This part closes the underside of a toy quadcopter's hollow arm, is the foot that the aircraft lands on (20 N upward in a fall), and carries a light that shines down; 200,000 are needed a year, from moulds without side cores. From the rotor axis at floor level, x outward and z up, the arm's lower edge is at z 24: a circle of radius 15.5 round the axis (14.7 inside), then a beam 13 mm wide at x -20 and 19 mm at x -70, with pilot holes for 1.4 mm screws at x 17.4 (face z 24) and x -27 (face z 25.5), and the fuselage offers a sill at z 20.5 near x -67. Inside are a shaft head of radius 1.6 down to z 23.9, which may drop 0.25 mm at most, a gear of radius 11.4 above z 26.4, a press-fitted motor at x -13 with its face at z 30.7 and a pinion of radius 2.3, and a light board with holes 19.5 mm apart, centred on x -52 at z 26, over a 12 x 4.5 mm lens.

A landing foot must bend rather than crack, so the cover is moulded in polypropylene, with a wall of 0.8 mm. The foot is a hollow taper, 8 x 5 mm at the floor and about 11 x 8 mm at the top, so it draws straight from the mould and is widest where it bends most. A fin stiffens its outer side. A collar and six ribs spread the 20 N into the round floor; they end at z 23.5, 0.4 mm under the shaft head.

Two thin ribs act as stops. One in the foot ends 0.25 mm below the shaft head. The other ends 0.25 mm below the motor and keeps it from creeping out; it stands 3 mm from the motor's axis, clear of the pinion.

Three lips guide the cover into the arm's round end with 0.3 mm to spare all round; the two screws, in 1.6 mm holes, then hold it to 0.1 mm. One screw goes through an ear, the other through a sunk well, and the root rests on the sill. The light board sits on a pin and one screw boss. Five vents open under the gear.

The model, in CadQuery:

```python
"""Arm cover A."""

import math
import cadquery as cq

WALL = 0.9
PILOT_R, CLEAR_R, BOSS_R, HEAD_ROOM_R = 0.55, 0.8, 1.6, 1.55
ARM_SEAM = 24
ARM_HALF, ARM_TAPER = 6.6, 0.06  # half width at x = -20, and its growth toward the root
ARM_ROOT, ARM_SLANT = -70.7, 30  # the root is cut at this slant
ARM_END = -20
WELL_R = 2.45
NECK = [(-19.5, -6.3, 0), (-9, -12.3, 0), (-9, 12.3, 0), (-19.5, 6.3, 0)]  # blends the arm into its pod
POD_R = 15.5
POD_FLOOR = 20.5
LUG_X = 17.4
LUG_R = 2.3
COVER_SCREWS, EAR_T = [(LUG_X, 0), (-27, 0)], 1.9
COVER_WALL, COVER_KNEE, COVER_HEEL, COVER_SETBACK = 0.8, -42, 22.4, 1
FOOT_X, FOOT_L, FOOT_W, FOOT_DRAFT, FOOT_RIBS = 3, 8, 5, 4, 23.5
FOOT_FIN = [(6, 1.5), (7.2, 1.5), (13, POD_FLOOR + 0.3), (8, POD_FLOOR + 0.3)]
LIGHT_X = -52
LIGHT_Z = 26
LIGHT_PITCH = 19.5
LENS_L, LENS_W = 12, 4.5
MODULE = 0.4
PINION_TEETH = 9
GEAR_TEETH = 56
MOTOR_X = -MODULE * (PINION_TEETH + GEAR_TEETH) / 2
MOTOR_Z = 30.7
MOTOR_FLOAT = 0.25
GRIP = 0.06
SHAFT_FOOT = 24.8
SHAFT_HEAD_H = 0.9
PAD_GAP = 0.25


def tan(degrees):
    return math.tan(math.radians(degrees))


def oblong(x, y, length, width, r=0):
    return [(x + i * length / 2, y + j * width / 2, r) for i, j in ((-1, -1), (1, -1), (1, 1), (-1, 1))]


def outline(corners, z, inset=0):
    """The wire at height z around corners (x, y, radius), which run anticlockwise, moved in by inset."""
    points, bends = [cq.Vector(x, y, z) for x, y, _ in corners], []
    for k, point in enumerate(points):
        come, go = (point - points[k - 1]).normalized(), (points[(k + 1) % len(points)] - point).normalized()
        turn = math.atan2(come.cross(go).z, come.dot(go))
        inward, side = cq.Vector(0, 0, 1).cross(come + go).normalized(), math.copysign(1, turn)
        point = point + inward * (inset / math.cos(turn / 2))
        r = corners[k][2] and max(corners[k][2] - side * inset, 0.2)
        reach = r * math.tan(abs(turn) / 2)
        bends.append((point - come * reach, point + inward * (side * r * (1 / math.cos(turn / 2) - 1)), point + go * reach, r))
    edges = []
    for k, (start, middle, end, r) in enumerate(bends):
        if r:
            edges.append(cq.Edge.makeThreePointArc(start, middle, end))
        edges.append(cq.Edge.makeLine(end, bends[(k + 1) % len(bends)][0]))
    return cq.Wire.assembleEdges(edges)


def prism(corners, z0, z1, draft=0, inset=0):
    """The outline, moved in by inset, drawn from z0 up or down to z1; it narrows on the way by the draft angle."""
    base = outline(corners, z0, inset)
    if draft:
        solid = cq.Solid.makeLoft([base, outline(corners, z1, inset + abs(z1 - z0) * tan(draft))], True)
    else:
        solid = cq.Solid.extrudeLinear(base, [], cq.Vector(0, 0, z1 - z0))
    return cq.Workplane(obj=solid)


def turned(*profile, arc=360):
    """The profile (r, z) revolved about z; a part turn is centred on +x."""
    solid = cq.Workplane("XZ").polyline(profile).close().revolve(arc, (0, 0, 0), (0, 1, 0))
    return spun(solid, -arc / 2) if arc < 360 else solid


def spun(solid, angle):
    """The solid turned about z."""
    return solid.rotate((0, 0, 0), (0, 0, 1), angle)


def post(r, z0, z1, draft=0.6):
    """A round post or core pin from its root at z0 to its tip of radius r at z1."""
    return turned((0, z0), (r + abs(z1 - z0) * tan(draft), z0), (r, z1), (0, z1))


def pilot(mouth, floor):
    """The pilot hole of a screw, with its lead-in."""
    way = math.copysign(1, floor - mouth)
    return turned((0, mouth), (PILOT_R + 0.2, mouth), (PILOT_R + 0.02, mouth + 0.3 * way), (PILOT_R - 0.03, floor), (0, floor))


def bar(points, width):
    """A side view, given as points (x, z), drawn to both sides of the XZ plane."""
    return cq.Workplane("XZ").polyline(points).close().extrude(width / 2, both=True)


def arm_half(x):
    return ARM_HALF + (ARM_END - x) * ARM_TAPER


def arm_plan(x0, x1):
    return [(x0, -arm_half(x0), 0), (x1, -arm_half(x1), 0), (x1, arm_half(x1), 0), (x0, arm_half(x0), 0)]


def root_plane():
    """The slanted cut at the arm's root; the face that it leaves looks down."""
    return cq.Plane(origin=(ARM_ROOT, 0, ARM_SEAM), normal=(1, -tan(ARM_SLANT), tan(3)))


def cover_body(inset=0):
    """Arm cover, pod floor and foot, or with an inset the room in them."""
    top, low = ARM_SEAM + inset, POD_FLOOR + inset
    r = POD_R - inset
    return (
        prism(arm_plan(-82, -8), top, low, 8, inset * (1 - tan(8)))
        .cut(bar([(COVER_KNEE, low), (ARM_END, COVER_HEEL + inset), (-5, COVER_HEEL + inset), (-5, 15), (COVER_KNEE, 15)], 30))
        .intersect(cq.Workplane(root_plane()).workplane(offset=COVER_SETBACK - inset).rect(200, 200).extrude(200))
        .union(prism(NECK, top, COVER_HEEL + inset, 8, inset * (1 - tan(8))))
        .union(turned((0, top), (r, top), (r - 0.2, 22.4 + 0.4 * inset), (r - 1.8 + 0.6 * inset, low), (0, low)))
        .union(prism(oblong(FOOT_X, 0, FOOT_L, FOOT_W, 1.3), inset, low + 0.5, -FOOT_DRAFT, inset * (1 - tan(FOOT_DRAFT))))
    )


def make_arm_cover_a():
    floor, seat = POD_FLOOR + COVER_WALL, ARM_SEAM + 1.5
    cover = cover_body()
    cover = cover.union(prism([(POD_R - 2, -2.8, 0), (LUG_X + LUG_R, -LUG_R, 2), (LUG_X + LUG_R, LUG_R, 2), (POD_R - 2, 2.8, 0)], ARM_SEAM, ARM_SEAM - EAR_T, 2))
    cover = cover.union(bar(FOOT_FIN, 3).intersect(prism(oblong(10, 0, 12, 1), 1, POD_FLOOR + 0.4, -0.6)))  # fin on the foot's outer side
    cover = cover.cut(cover_body(COVER_WALL))

    # lips that guide it into the pod
    lip = turned((POD_R - 2, floor - 0.3), (POD_R - 1.5, floor - 0.3), (POD_R - 0.7, 22.8), (POD_R - 1.1, ARM_SEAM - 0.3), (POD_R - 1.1, ARM_SEAM + 0.8), (POD_R - 1.4, ARM_SEAM + 1.2), (POD_R - 1.95, ARM_SEAM + 1.2), arc=16)
    for turn in (0, 110, -110):
        cover = cover.union(spun(lip, turn))

    # screw well
    well = (*COVER_SCREWS[1], 0)
    cover = cover.union(post(WELL_R, COVER_HEEL, seat).translate(well))
    cover = cover.cut(post(HEAD_ROOM_R, POD_FLOOR, seat - WALL).translate(well))
    for x, y in COVER_SCREWS:
        cover = cover.cut(post(CLEAR_R, POD_FLOOR, seat + 1, 0).translate((x, y, 0)))

    # the light board rests on a screw boss and a pin
    boss = (LIGHT_X + LIGHT_PITCH / 2, 0, 0)
    cover = cover.union(post(BOSS_R, floor - 0.2, LIGHT_Z).translate(boss))
    cover = cover.cut(pilot(LIGHT_Z, floor).translate(boss))
    pin = turned((0, floor - 0.2), (1.25, floor - 0.2), (1.2, LIGHT_Z), (0.7, LIGHT_Z), (0.7, LIGHT_Z + 1.1), (0.4, LIGHT_Z + 1.4), (0, LIGHT_Z + 1.4))
    cover = cover.union(pin.translate((LIGHT_X - LIGHT_PITCH / 2, 0, 0)))
    cover = cover.cut(prism(oblong(LIGHT_X, 0, LENS_L, LENS_W, 2), POD_FLOOR - 1, floor + 0.5, 0, GRIP / 2))
    cover = cover.union(prism(oblong(MOTOR_X - 3.5, 0, 1, 4.5), MOTOR_Z - MOTOR_FLOAT, COVER_HEEL + COVER_WALL - 0.2, -0.7))  # keeps the motor from creeping down

    # a collar and six ribs carry the foot
    collar = oblong(FOOT_X, 0, FOOT_L + 3, FOOT_W + 3, 2.8)
    cover = cover.union(prism(collar, floor, FOOT_RIBS))
    rib = bar([(0, floor), (POD_R - 1.6, floor), (POD_R - 0.6, 22.6), (POD_R - 0.6, FOOT_RIBS), (0, FOOT_RIBS)], 1)
    for turn in range(30, 360, 60):
        cover = cover.union(spun(rib, turn))
    cover = cover.cut(prism(collar, floor, FOOT_RIBS + 1, 0, COVER_WALL))

    # a rib in the foot ends just under the shaft's head, and limits its drop
    room = cover_body(COVER_WALL / 2).union(prism(collar, floor, ARM_SEAM, 0, 0.2))
    cover = cover.union(prism(oblong(-2.2, 0, 3.8, COVER_WALL), SHAFT_FOOT - SHAFT_HEAD_H - PAD_GAP, COVER_WALL / 2, -0.5).intersect(room))

    # vents under the gear
    vent = turned((7.5, POD_FLOOR - 1), (13.2, POD_FLOOR - 1), (13.2, floor + 0.1), (7.5, floor + 0.1), arc=47)
    for turn in (60, 120, 180, 240, 300):
        cover = cover.cut(spun(vent, turn))
    return cover


result = make_arm_cover_a()
```
